The motor of a small robot drive lies square to its gears, and this part turns the corner. It spins freely on a fixed 2 mm steel pin whose axis crosses the motor's; heights along the pin start at the crossing.

The motor's acetal pinion has 10 teeth of module 0.5, shifted +0.3, is 6.3 mm across, and lies from 4.05 to 8.55 mm from the pin's axis. It turns 2.9 times as fast as this part, at 9,270 rpm. The part drives an acetal wheel of 36 teeth, module 0.5, shifted −0.25, 12.95 mm away and from −8.3 to −5.5 mm, which turns 2.25 times slower. That wheel's hub, 4.43 mm in radius, runs on up past this part.

A boss at −10.5 mm and a 5 mm washer at −2.8 mm hold it endwise. Torque reaches 20 mN·m, in grease. Make 100,000 a year.

With acetal on both sides, the gear is moulded in PA6. Crown teeth and pinion draw in opposite directions along the bore, so the mould needs no slides.

The ratios ask for 29 crown teeth and 16 pinion teeth. The crown teeth lie between 7 and 8.2 mm radius. The outer edge leaves 0.3 mm to the passing hub. Tooth slope changes with radius on a crown, so each gap follows the rack that the motor pinion rolls on at that radius.

The tooth roots lie at −3.3 mm and the motor pinion's tips reach −3.15 mm, so they clear by 0.15 mm. The mesh pushes the gear toward the boss, where only 0.1 mm of play is allowed, to keep the teeth engaged. A 1.3 mm disc backs them.

The pinion carries 20 / 4 = 5 N on 2.8 mm of shared face. Only a 3.8 mm nose touches the boss, 0.6 mm beyond the shoulder with the gate. The bore is 2.12 mm.

The part in CadQuery (millimetres):

```python
"""Crown gear."""

import cadquery as cq
from math import acos, cos, pi, radians, sin, tan

running_play = 0.12
pressure_angle = 20
backlash = 0.1
crown_teeth = 29
# Forms: module, teeth, shift, addendum, dedendum
motor_form = (0.5, 10, 0.3, 1, 1.25)
crown_pinion_form = (0.5, 16, 0.2, 1.05, 1.5)
pin_d = 2
cover_boss_z = 10.5
pin_washer = (2.2, 5, 0.3)
gate_room = 0.6
crown_nose_d = 3.8
crown_d, crown_inner_d, crown_tip_z, crown_root_z, crown_disc, crown_hub_z, crown_play = 16.4, 14, -2.25, -3.3, 1.3, -2.8, 0.1


def turned(points):
    """A solid of revolution about z from (radius, z) corners."""
    return cq.Workplane("XZ").polyline(points).close().revolve(360, (0, 0, 0), (0, 1, 0))


def bore(d, z0, z1, mouth=0.2):
    """A parallel through bore with a lead-in at both ends."""
    r = d / 2
    return turned([(0, z0), (r + mouth, z0), (r, z0 + mouth), (r, z1 - mouth), (r + mouth, z1), (0, z1)])


def involute(angle):
    return tan(angle) - angle


def half_tooth(form, radius):
    """Half the angle that a tooth spans at this radius, backlash taken off."""
    module, teeth, shift = form[:3]
    alpha, pitch_r = radians(pressure_angle), module * teeth / 2
    thickness = module * (pi / 2 + 2 * shift * tan(alpha)) - backlash / 2
    return thickness / (2 * pitch_r) + involute(alpha) - involute(acos(min(1, pitch_r * cos(alpha) / radius)))


def spur(form, z):
    """Outline of involute teeth with rounded roots at height z; a tooth is on +x."""
    module, teeth, shift, addendum, dedendum = form
    tip_r = module * (teeth / 2 + addendum + shift)
    root_r = module * (teeth / 2 - dedendum + shift)
    foot_r = root_r + module / 4
    radii = [foot_r + (tip_r - foot_r) * k / 5 for k in range(6)]

    def at(r, angle):
        return r * cos(angle), r * sin(angle)

    wheel = cq.Workplane("XY", origin=(0, 0, z)).moveTo(*at(foot_r, -half_tooth(form, foot_r)))
    for n in range(teeth):
        middle = 2 * pi * n / teeth
        rising = [at(r, middle - half_tooth(form, r)) for r in radii]
        falling = [at(r, middle + half_tooth(form, r)) for r in reversed(radii)]
        next_foot = at(foot_r, middle + 2 * pi / teeth - half_tooth(form, foot_r))
        wheel = (
            wheel.spline(rising[1:], includeCurrent=True)
            .threePointArc(at(tip_r, middle), falling[0])
            .spline(falling[1:], includeCurrent=True)
            .threePointArc(at(root_r, middle + pi / teeth), next_foot)
        )
    return wheel.close()


def crown_gap(radius):
    """The gap between two crown teeth at this radius: that of the rack on which the motor pinion rolls there."""
    module, teeth = motor_form[:2]
    rolling_r = radius * teeth / crown_teeth
    slope = tan(acos(module * teeth / 2 * cos(radians(pressure_angle)) / rolling_r))
    half = rolling_r * half_tooth(motor_form, rolling_r) + backlash / 2
    top, bottom = [(half + (z + rolling_r) * slope, z) for z in (crown_tip_z, crown_root_z)]
    corners = [(-bottom[0], bottom[1]), bottom, top, (-top[0], top[1])]
    return cq.Wire.makePolygon([cq.Vector(radius, y, z) for y, z in corners], close=True)


back_z, bottom_z, hub_r = crown_root_z - crown_disc, crown_play - cover_boss_z, pin_washer[1] / 2
gap = cq.Solid.makeLoft(
    [crown_gap(r) for r in (crown_inner_d / 2 - 0.05, (crown_inner_d + crown_d) / 4, crown_d / 2 + 0.05)]
)
gaps = cq.Workplane("XY").polarArray(0, 0, 360, crown_teeth).eachpoint(lambda loc: gap.moved(loc))

gear = turned([(0, back_z), (crown_d / 2, back_z), (crown_d / 2, crown_tip_z), (crown_inner_d / 2, crown_tip_z), (crown_inner_d / 2, crown_root_z),
               (hub_r, crown_root_z), (hub_r, crown_hub_z), (0, crown_hub_z)])
gear = gear.cut(gaps)
gear = gear.union(spur(crown_pinion_form, bottom_z + gate_room).extrude(back_z - bottom_z - gate_room))
# Only this nose runs on the cover's boss
gear = gear.union(cq.Workplane("XY", origin=(0, 0, bottom_z)).circle(crown_nose_d / 2).extrude(gate_room))
gear = gear.cut(bore(pin_d + running_play, bottom_z, crown_hub_z, 0.1))

result = gear
```
